A sliding plate drives the bolts of a gun cabinet's door. Two of these parts guide it and stop it at both ends of its travel. Heights are from the inner face of the door's floor.
- Floor: 3 mm sheet, with an 8.2 mm hole for this part. Another sheet lies directly behind it.
- Sliding plate: 4 mm thick, its underside 10 mm above the floor. It has a slot 10.4 mm wide and 35 mm long, and slides 25 mm.
- The slot's ends strike the part. With the handle forced, that is up to 0.7 kN, 12 mm above the floor.
- The plate must not lift off, but must come off for service with hand tools.
- The door is powder coated before the plate is fitted.

Yearly need: 4,000, two for each cabinet.

One turned piece can be support, guide and stop. I make it from S235, since it is welded to the door.

A collar 20 mm across and 10 mm high carries the plate, lapping the slot by nearly 5 mm on each side. It also makes a broad foot: 0.7 kN at 12 mm is 8.4 Nm, which a bare 10 mm pin would have to take at its root. Above the collar the stud is 10 mm, for 0.4 mm of play in the slot.

Below, an 8 mm spigot locates it in the floor. It is 2.5 mm long, so it stays clear of the sheet behind.

To hold the plate down I use a 2 mm washer and a spring clip. The clip's groove, 8 mm in diameter and 1.05 mm wide, starts 16.4 mm above the floor: plate, washer and 0.4 mm of play. The stud is masked when the door is coated.

The part in OpenSCAD (millimetres):

```openscad
// Plate stud.

$fn = 96;

SKIN = 3;
PLATE_T = 4;
BOX_FLOOR = 2 * SKIN;
PLAY = 0.4;
DRIVE_Y = 16;
WASHER_T = 2;
PIN_D = 10;
PIN_SPIGOT = 8;
STUD_COLLAR = 20;
SPIGOT_L = 2.5;
CLIP_GROOVE = [8, 1.05];  // for a DIN 6799 clip
STUD_END = 4;
PLATE_STUD = [DRIVE_Y - BOX_FLOOR, DRIVE_Y + PLATE_T + PLAY + WASHER_T - BOX_FLOOR, CLIP_GROOVE];

eps = 0.01;

module ring(outside, bore, length) {
    linear_extrude(length)
        difference() {
            circle(d = outside);
            circle(d = bore);
        }
}

module stud(collar, groove_at, groove) {
    difference() {
        union() {
            translate([0, 0, -SPIGOT_L])
                cylinder(d = PIN_SPIGOT, h = SPIGOT_L + eps);
            cylinder(d = PIN_D, h = groove_at + STUD_END);
            if (collar)
                cylinder(d = STUD_COLLAR, h = collar);
        }
        translate([0, 0, groove_at])
            ring(STUD_COLLAR, groove[0], groove[1]);
    }
}

stud(PLATE_STUD[0], PLATE_STUD[1], PLATE_STUD[2]);
```
